Needed 20,000 times a year, this ring is the front half of a crossed roller bearing's split outer race and holds the shaft seal round a 31 mm hub. From its front face at z = 0, a 31 x 40 x 5 mm metal-cased seal enters; the 55 mm rear half meets it at z = 8.3 with a 44 mm bore 1.5 mm deep, holding a 42.5 x 0.8 mm O-ring, and rollers 4 mm in diameter run at 45° on a 36 mm circle at z = 9.5, the worst pressing with 655 N. M3 x 18 screws with 5.5 mm heads, on a 49 mm circle in 22.5° steps from 0° with every fourth omitted, must pass the 7.2 mm rear half and enter the housing by 6 mm, while two M2 screws stand 2.8 mm out of the rear half at 157.5° and 337.5°.

The raceway sees about 2.0 GPa under the worst roller, which calls for hardened bearing steel. The 100Cr6 ring is forged, turned, drilled and tapped. Only the raceway is induction hardened, so the threads stay soft. Raceway, pilot, joint face, O-ring face and seal bore are then ground.

The screw length fixes the flange: 18 - 7.2 - 6 = 4.8 mm. In front of it a 42.5 mm collar carries the 40 mm seal bore, 5 mm deep, and stays clear of the screw heads. A 0.4 mm fillet eases the collar's root.

Behind the joint face, a 43.99 mm spigot centres the rear half. It ends 0.9 mm in, leaving a 0.6 mm gap that squeezes the O-ring by 25%. The M2 threads are 3.4 mm deep for 2.8 mm of screw.

The model, in CadQuery:

```python
"""Front race. The outer race's front half, with the collar that holds the seal; z = 0 is the collar's face."""

from math import cos, radians, sin, sqrt
import cadquery as cq

COLLAR_Y = 1
SCREW_SEAT_Y = 4.5
SEAM_Y = 9.3
ROLLER_Y = 10.5
EDGE = 0.3  # lead-in chamfer
SMALL_EDGE = 0.2
ROOT_R = 0.4  # at the shoulders of hardened pieces
PILOT_PLAY = 0.01  # comes off each locating spigot, all of which are ground
PITCH = {2: 0.4, 2.5: 0.45, 3: 0.5, 4: 0.7}
CLEARANCE = {2: 2.2, 2.5: 2.9, 3: 3.4, 4: 4.5}
BODY_D = 55
SCREW_PCD, SCREW_PLACES = 49, 16
SCREW_ANGLES = [k * 360 / SCREW_PLACES for k in range(SCREW_PLACES) if k % 4 != 3]
SCREW_THREAD = 3
RACE_SCREW_ANGLES = [k * 360 / SCREW_PLACES for k in (7, 15)]
RACE_THREAD = 2
RACE_TAP_DEPTH = 3.4
RACE_DRILL_DEPTH = 4
ROLLER_PCD = 36
ROLLER_D = 4
VEE = ROLLER_D / sqrt(2)  # from a roller's centre to the root of a 90 degree groove
INNER_LAND_D, OUTER_LAND_D = ROLLER_PCD - 1, ROLLER_PCD + 1
VEE_MOUTH = VEE - (ROLLER_PCD - INNER_LAND_D) / 2  # half a groove's width at the lands
RACE_GAP = 0.6
RACE_GAP_D = ROLLER_PCD + 2 * VEE - RACE_GAP
RACE_PILOT_D = 44
COLLAR_D = 42.5
SEAL_D = 40
SEAL_W = 5
FRONT_SEAT_Z, FRONT_SEAM_Z, FRONT_ROLLER_Z = (y - COLLAR_Y for y in (SCREW_SEAT_Y, SEAM_Y, ROLLER_Y))
FRONT_RACE_W = FRONT_ROLLER_Z - RACE_GAP / 2


def on_circle(pcd, angles):
    """Places on a pitch circle."""
    return [(pcd / 2 * cos(radians(a)), pcd / 2 * sin(radians(a))) for a in angles]


def turned(*corners):
    """A turned piece, from its (diameter, z) corners."""
    section = cq.Workplane("XZ").polyline([(d / 2, z) for d, z in corners]).close()
    return section.revolve(360, (0, 0, 0), (0, 1, 0))


def rims(body, *corners):
    """The circular edges at these (diameter, z) corners."""
    return body.edges("%CIRCLE").filter(
        lambda e: any(abs(2 * e.radius() - d) + (e.Center() - cq.Vector(0, 0, z)).Length < 0.001 for d, z in corners))


pilot_d = RACE_PILOT_D - PILOT_PLAY
race = turned(
    (SEAL_D, 0), (COLLAR_D, 0), (COLLAR_D, FRONT_SEAT_Z), (BODY_D, FRONT_SEAT_Z), (BODY_D, FRONT_SEAM_Z),
    (pilot_d, FRONT_SEAM_Z), (pilot_d, FRONT_RACE_W), (RACE_GAP_D, FRONT_RACE_W),
    (OUTER_LAND_D, FRONT_ROLLER_Z - VEE_MOUTH), (OUTER_LAND_D, SEAL_W), (SEAL_D, SEAL_W))
race = rims(race, (COLLAR_D, 0), (BODY_D, FRONT_SEAT_Z), (BODY_D, FRONT_SEAM_Z)).chamfer(EDGE)
race = rims(race, (SEAL_D, 0), (pilot_d, FRONT_RACE_W)).chamfer(SMALL_EDGE)
race = rims(race, (COLLAR_D, FRONT_SEAT_Z)).fillet(ROOT_R)
race = (
    race.copyWorkplane(cq.Workplane("XY", origin=(0, 0, FRONT_SEAM_Z)))
    .pushPoints(on_circle(SCREW_PCD, SCREW_ANGLES))
    .hole(CLEARANCE[SCREW_THREAD])
)
race = (
    race.copyWorkplane(cq.Workplane("XY", origin=(0, 0, FRONT_SEAM_Z)))
    .pushPoints(on_circle(SCREW_PCD, RACE_SCREW_ANGLES))
    .cboreHole(RACE_THREAD - PITCH[RACE_THREAD], RACE_THREAD, RACE_TAP_DEPTH, RACE_DRILL_DEPTH)
)

result = race
```
